Beside a robot's elbow, a conduit ends and its cables fan out to the motors. One bracket should hold all of that.

Datum: the elbow axis, with x forward, z up, and y negative outward, in mm.
- Mount: three M8 threads in faces at y −104, at x/z 97/214, 148/337 and 186/337.
- Conduit holder at x −108, z 224, and cable clamp at x −186, z 220. Each has two M6 threads, 64 apart, one above the other, and stands on the bracket's outer side.
- Three M16 sockets for the user, facing forward, at y/z −166/291, −166/320 and −138/320.
- A motor lies between, with its side at y −172. Its plugs stand 23 proud and need 12 more to be drawn. They sit at x −191: the encoder's, 16 across, at z 196, and the power plug, 24 across, at z 224.
- The gear box ahead of the motor reaches forward to x 66, outward to y −186 and up to z 277. Ahead of it the elbow's housing is round, about a line along x at y 0, z 210. Its radius is 100 at x 106, 122 at x 122 and up to 130 further on, so it bulges past y −104.

Worst load: a 200 N pull outward at the cable clamp. Indoors, 400 a year.

The plugs need 35 mm beside the motor, so the side plate stands at y −210, 38 mm away. But the clamp's screws have their heads on the plate's inner side, and the lower one overlaps the encoder plug: a cap head, 6 mm tall, would leave that plug only 9 mm of the 12 it needs to be drawn. So the hole at x −186, z 188 is countersunk from the inside, 90° to 13.5 mm, and takes a countersunk M6 × 20 screw. Its head lies flush, and the plug has 15 mm. The mounting faces are at y −104. A plate with two opposite bends makes that step, and its middle web faces forward, just where the user's sockets have to look. So one blank does everything.

It is 6 mm S355, laser-cut, bent to 10 mm inside radius and powder-coated. The socket holes are drilled after bending, because they lie between the bends. The outline is tall along the side plate, then its lower edge rises over the bulge of the housing and leaves a tongue that takes in the three M8 screws.

The pull at the clamp bends the web with 200 × 259 = 52 N m. Where two socket holes lie one above the other, about 120 mm of height are left, and the stress is 52,000 / (120 × 6² / 6) ≈ 72 MPa. The tongue is the weaker spot. If the lowest M8 screw holds only as a point, it takes 190 N, and the tongue is bent at x 148 with 200 × 334 − 190 × 51 = 57 N m. Across the screw hole there, about 47 mm of height are left, and the stress is 57,000 / (47 × 6² / 6) ≈ 202 MPa, against a yield of 355 MPa. The clamp itself will give by roughly 5 to 8 mm, which its cables can stand.

The part in CadQuery (millimetres):

```python
"""Harness bracket. Its side plate lies on XY: x runs forward from the brief's x -205, y is the brief's z, and z points outward from the brief's y -210."""

import math
import cadquery as cq

CLEARANCE = {6: 6.6, 8: 9}
BEND_K = 0.38  # where the neutral line lies

COMB_BOLTS = 64
HOLDER_BOLTS = 64
BLOCK_Y = 89
BLOCK_Z = 322
BLOCK_SIZE = (128, 30, 30)
BLOCK_SIDE_HOLES = (148, 186)
BRACKET_BOSS, BRACKET_FACE = (97, 214), -BLOCK_Y - BLOCK_SIZE[1] / 2
BRACKET_T, BRACKET_REAR, BRACKET_WEB, BRACKET_Y = 6, -205, 70, -210
BRACKET_R = 10
BRACKET_BOLTS = [BRACKET_BOSS, *[(x, BLOCK_Z + BLOCK_SIZE[2] / 2) for x in BLOCK_SIDE_HOLES]]
UPPER_HOLDER, COMB_SPOT = (-108, 224), (-186, 220)
USER_SOCKETS, USER_THREAD = [(-166, 291), (-166, 320), (-138, 320)], 16
ON_SIDE = [(x - BRACKET_REAR, z + v) for (x, z), span in ((UPPER_HOLDER, HOLDER_BOLTS), (COMB_SPOT, COMB_BOLTS)) for v in (-span / 2, span / 2)]
SINK, SINK_D = ON_SIDE[2], 13.5  # the clamp's lower screw is countersunk, so that its head leaves the encoder plug room to be drawn

WEB_X = BRACKET_WEB - BRACKET_REAR  # the web's rear face
SIDE_END = WEB_X - BRACKET_R
FLANGE_START = WEB_X + BRACKET_T + BRACKET_R
FLANGE_Z = BRACKET_Y - BRACKET_FACE  # the flange's outer face
WEB_TOP, WEB_BOTTOM = -BRACKET_R, FLANGE_Z + BRACKET_T + BRACKET_R
HALF_BEND = math.radians(90) * (BRACKET_R + BEND_K * BRACKET_T) / 2  # half of what a bend takes from the flat


def flange(x):
    return x - BRACKET_REAR


# Side plate
side = (
    cq.Workplane("XY")
    .polyline([(0, 176), (SIDE_END, 176), (SIDE_END, 338), (SIDE_END + HALF_BEND - 90, 338), (0, 262)])
    .close()
    .extrude(BRACKET_T)
    .edges("|Z and (not >X)")
    .fillet(4)
    .faces(">Z")
    .workplane(origin=(0, 0, 0))
    .pushPoints([spot for spot in ON_SIDE if spot != SINK])
    .hole(CLEARANCE[6])
    .faces("<Z")
    .workplane(origin=(*SINK, 0))
    .cskHole(CLEARANCE[6], SINK_D, 90)  # 90 degrees, from the inner side
)

# Web, with the sockets
web = (
    cq.Workplane("YZ", origin=(WEB_X, 0, 0))
    .polyline([
        (176, WEB_TOP), (176, WEB_TOP + HALF_BEND - 12), (198, WEB_BOTTOM - HALF_BEND + 12),
        (198, WEB_BOTTOM), (338, WEB_BOTTOM), (338, WEB_TOP),
    ])
    .close()
    .extrude(BRACKET_T)
    .edges("|X and (not >Z) and (not <Z)")
    .fillet(4)
    .faces(">X")
    .workplane(origin=(0, 0, 0))
    .pushPoints([(z, BRACKET_Y - y) for y, z in USER_SOCKETS])
    .hole(USER_THREAD + 0.5)
)

# Front flange
front = (
    cq.Workplane("XY", origin=(0, 0, FLANGE_Z))
    .polyline([
        (FLANGE_START, 198), (flange(109), 198), (flange(109), 262), (flange(136), 290),
        (FLANGE_START + 120, 312), (FLANGE_START + 120, 350), (flange(136), 350),
        (flange(96), 338), (FLANGE_START, 338),
    ])
    .close()
    .extrude(BRACKET_T)
    .edges("|Z and (not <X)")
    .fillet(4)
    .faces(">Z")
    .workplane(origin=(0, 0, 0))
    .pushPoints([(flange(x), z) for x, z in BRACKET_BOLTS])
    .hole(CLEARANCE[8])
)

# Bends
rear_bend = (
    cq.Workplane("YZ", origin=(SIDE_END, 0, WEB_TOP))
    .center(0, 0)
    .polyline([(176, BRACKET_R), (338, BRACKET_R), (338, BRACKET_R + BRACKET_T), (176, BRACKET_R + BRACKET_T)])
    .close()
    .revolve(90, (0, 0), (1, 0))
)
front_bend = (
    cq.Workplane("YZ", origin=(FLANGE_START, 0, WEB_BOTTOM))
    .polyline([(198, -BRACKET_R - BRACKET_T), (338, -BRACKET_R - BRACKET_T), (338, -BRACKET_R), (198, -BRACKET_R)])
    .close()
    .revolve(90, (0, 0), (1, 0))
)

result = side.union(rear_bend).union(web).union(front_bend).union(front)
```
